An air cylinder pushes a suction bar out with 3.0 kN and pulls it back with 2.7 kN, and this part joins its rod end to the bar. The bar is a square tube, 44.45 mm with a 3 mm wall. The rod end's eye has a 20 mm bore, is 16 mm wide and lies beside the tube, its middle 31.5 mm from the tube's axis. It has to swing freely through the stroke while a washer and an M12 screw keep it on. Each machine uses three, so 360 are made in a year.

The eye hangs on one side of a thin-walled tube, so the load tries to twist its support out of the wall. I therefore run the stud through both walls, at 25.4 mm diameter, and let it stand out 3 mm on the far side for a second weld.

On the eye's side it steps down to 19.96 mm. The shoulder stands 1 mm proud of the tube, so the eye never rubs on it. That leaves no room for a fillet on this side: one of 3 mm needs 3 mm of stud and finds 1.1 mm, so it would foul the eye. I therefore ask the bar's designer to countersink the tube's 25.5 mm hole here, 2 mm deep at 45 degrees, which opens it to 29.5 mm at the face. The weld is laid in that groove and dressed to lie below the shoulder. The journal is 16.4 mm long for a 16 mm eye: the washer clamps against the stud's end and leaves 0.4 mm for swinging.

At the shoulder the push gives 3,016 x 0.0082 = 25 N m. Around the M12 hole, which is 24 mm deep, that is 36 MPa, so weldable S235 is enough. The stud is turned from both ends, and masked for painting.

The part in CadQuery (millimetres):

```python
"""Eye stud.

It lies along z. z = 0 is its end on the tube's far side, 25.225 mm from the tube's axis, and z runs toward the eye.
EYE_Y is measured from the tube's axis, and is negative on the eye's side.
"""

import cadquery as cq

PIN_D = 20
PIN_PLAY = 0.04
BAR = 44.45
EYE_Y = -31.5


def turned(profile):
    """A round piece about z, from the (diameter, z) corners of its section."""
    return (
        cq.Workplane("XZ")
        .polyline([(d / 2, z) for d, z in profile])
        .close()
        .revolve(360, (0, 0, 0), (0, 1, 0))
    )


TAPPED = 24  # depth of the M12 hole in the stud's end
STUD_D = 25.4
EYE_W = 16
STUD_SHOULDER = BAR / 2 + 3 - EYE_Y - EYE_W / 2 - 0.2  # 1.1 proud of the tube; the weld lies below it, in the hole's countersink
EYE_STUD = [
    (0, 0),
    (STUD_D - 1, 0),
    (STUD_D, 0.5),
    (STUD_D, STUD_SHOULDER),
    (PIN_D - PIN_PLAY, STUD_SHOULDER),
    (PIN_D - PIN_PLAY, STUD_SHOULDER + EYE_W - 0.1),
    (PIN_D - PIN_PLAY - 1, STUD_SHOULDER + EYE_W + 0.4),
    (0, STUD_SHOULDER + EYE_W + 0.4),
]

stud = turned(EYE_STUD).faces(">Z").workplane(origin=(0, 0, 0)).hole(12, TAPPED)

result = stud
```
